- Sliding collar that locks a fibre plug in its adapter and is drawn back by two fingers to free it.
- Datum: plug's nose tip x = 0, x rearward, z up from the axis; mm.
- Adapter: outline 12.4 × 7.7 at most. Its two arms lie in side necks ending at x 10.2, and need a space 10.9 wide and 3.1 high, covered at rest and bared when drawn back.
- Housing, entered from its front: nose 9.54 × 4.95, key 2.5 wide to z 3.125; then 9.54 × 5.8 with four tracks for the collar's lips, y ±2.3, 1.5 wide, floors at z ±2.475, and 10.3 × 5.8 from x 17. Four catches, y ±2.3, 1.5 wide, reach z ±2.875 with stop faces at x 12.7. Flange at x 22.3.
- Two Ø1.2 springs at y ±4.9 push forward at x 12.7, 3.1 to 6.5 N together.
- Drawn back, it must let a 1 mm pin reach hooks at x 11.8–13.1 on both sides and press them in. They sit in housing windows whose rear edge slopes from x 13.3 outside to x 13.0 inside.
- 160,000 a year; dry indoor air.

The collar must stretch over four catches once and then slide for years. I estimate 2% strain in the ring and 3% at a corner, so I choose acetal over a glass-filled plastic.

It is 12.3 × 7.6 mm and runs from x 7.5 to 19.5. That leaves 2.8 mm to the flange, and the front edge then stands at x 10.3, just clear of the necks. A funnel in the mouth cams the adapter's arms shut as the springs return the sleeve.

Four ramped lips at z ±2.6 overlap the catches by 0.275 mm. A shallow keyway lets the key pass and leaves 0.7 mm of roof at the lips. Lips and closed spring channels all end at x 12.7, where the two mould cores meet.

Side holes of 1.2 mm at x 9.5 move to x 12.3 when the sleeve is back. A 1 mm pin there spans x 11.8–12.8, clears the window's inner edge by 0.2 mm and presses the hook in. With holes at x 10 it would reach x 13.3, 0.3 mm past that edge, and land on the housing. Shallow grip grooves, 0.1 mm deep at mid-height, spare the thin walls.

The model, in CadQuery:

```python
"""Release sleeve."""

import cadquery as cq

DRAFT = 0.5
PLAY = 0.1  # where pieces slip together
RUN = 0.25  # in all, between housing and release sleeve
NOSE_W = 9.54
NOSE_H = 4.95
KEY_W = 2.5
KEYED_H = 5.6
NECK_END = 10.2
BODY = (10.3, 5.8)
BODY_BOW = 0.6
STOP_X, STOP_Y, STOP_W, STOP_H, LIP_L = 12.7, 2.3, 1.2, 0.4, 1.3  # catches and lips
SLEEVE_W, SLEEVE_H, SLEEVE_X, SLEEVE_END = 12.3, 7.6, 7.5, 19.5
LATCH_ROOM, LATCH_END, FUNNEL, FUNNEL_L = (10.9, 3.1), NECK_END + 1, (11.6, 3.3), 0.7
GRIP_X, GRIP_PITCH, GRIPS, GRIP_DEPTH = 12, 1.5, 5, 0.1
TOOL_X, TOOL_HOLE, RIM = 9.5, 1.2, 1.5
SIDE_Y, SIDE_BORE = 4.9, 1.35


def across(x, y=0, z=0):
    """The plane across the plug at x."""
    return cq.Workplane("YZ", origin=(x, y, z))


def arched(w, h, bow=1):
    """The plug's section: flat above and below, with bowed sides."""
    return (
        cq.Sketch()
        .arc((w / 2 - bow, -h / 2), (w / 2, 0), (w / 2 - bow, h / 2))
        .segment((w / 2 - bow, h / 2), (bow - w / 2, h / 2))
        .arc((bow - w / 2, h / 2), (-w / 2, 0), (bow - w / 2, -h / 2))
        .segment((bow - w / 2, -h / 2), (w / 2 - bow, -h / 2))
        .assemble()
        .vertices()
        .fillet(0.6)
    )


def rounded(w, h, r):
    """A rectangle with rounded corners."""
    return cq.Sketch().rect(w, h).vertices().fillet(r)


def latch_room():
    """The room in the sleeve that covers the adapter's latch arms; its funnel cams them shut."""
    return (
        across(SLEEVE_X)
        .rect(*FUNNEL)
        .workplane(offset=FUNNEL_L)
        .rect(*[side + 0.06 for side in LATCH_ROOM])
        .workplane(offset=LATCH_END - SLEEVE_X - FUNNEL_L)
        .rect(*LATCH_ROOM)
        .loft(ruled=True)
    )


lip = (NOSE_H + RUN) / 2
roof = lip + STOP_H

sleeve = (
    across(SLEEVE_X)
    .placeSketch(arched(SLEEVE_W, SLEEVE_H))
    .extrude(SLEEVE_END - SLEEVE_X)
    .faces(">X")
    .edges()
    .chamfer(0.15)
)

# grip ribs on both sides
grip = (
    across(0)
    .rect(SLEEVE_W + 1, SLEEVE_H)
    .extrude(0.3, both=True)
    .cut(
        across(-0.5)
        .placeSketch(arched(SLEEVE_W - 2 * GRIP_DEPTH, SLEEVE_H + 2, 2))
        .extrude(1)
    )
)
for k in range(GRIPS):
    sleeve = sleeve.cut(grip.translate((GRIP_X + k * GRIP_PITCH, 0, 0)))

# grooves set off the rims; the wall is too thin for a sunk panel
sleeve = sleeve.cut(
    cq.Workplane("XZ")
    .pushPoints([(x, z) for x in (SLEEVE_X + RIM, SLEEVE_END - RIM / 2) for z in (-SLEEVE_H / 2, SLEEVE_H / 2)])
    .box(0.5, 2 * GRIP_DEPTH, SLEEVE_W)
)

sleeve = sleeve.cut(
    across(STOP_X)
    .placeSketch(rounded(NOSE_W + RUN, 2 * roof, 1))
    .extrude(SLEEVE_X - STOP_X, taper=-DRAFT)
)
sleeve = sleeve.cut(latch_room())
sleeve = sleeve.cut(
    across(STOP_X)
    .placeSketch(arched(BODY[0] + RUN, 2 * roof, BODY_BOW))
    .extrude(SLEEVE_END - STOP_X, taper=-DRAFT)
)

for end in (SLEEVE_X, SLEEVE_END):  # keyway: nose and key pass between it and the lower lips as the sleeve goes on
    sleeve = sleeve.cut(
        across(STOP_X, z=(KEYED_H + PLAY) / 2 - lip)
        .placeSketch(rounded(KEY_W + 2 * RUN, KEYED_H + PLAY, 0.1))
        .extrude(end - STOP_X, taper=-DRAFT)
    )

for y in (-SIDE_Y, SIDE_Y):  # spring channels, closed at the front and flared at the rear
    sleeve = sleeve.cut(
        across(STOP_X, y)
        .circle(SIDE_BORE / 2)
        .workplane(offset=SLEEVE_END - 0.5 - STOP_X)
        .circle(SIDE_BORE / 2 + 0.06)
        .workplane(offset=0.5)
        .circle(SIDE_BORE / 2 + 0.2)
        .loft(ruled=True)
    )

# lips that snap over the catches
lips = (
    cq.Workplane("XZ")
    .polyline([(STOP_X, lip), (STOP_X + 0.4, lip), (STOP_X + LIP_L, roof + 0.05), (STOP_X, roof + 0.05)])
    .close()
    .extrude(STOP_W / 2, both=True)
    .mirror("XY", union=True)
)
for y in (-STOP_Y, STOP_Y):
    sleeve = sleeve.union(lips.translate((0, y, 0)))

# for pins that press the hooks in when the sleeve is drawn back; further to the rear they would land on the housing
sleeve = sleeve.cut(
    cq.Workplane("XZ")
    .center(TOOL_X, 0)
    .circle(TOOL_HOLE / 2)
    .extrude((SLEEVE_W + 1) / 2, both=True)
)

result = sleeve
```
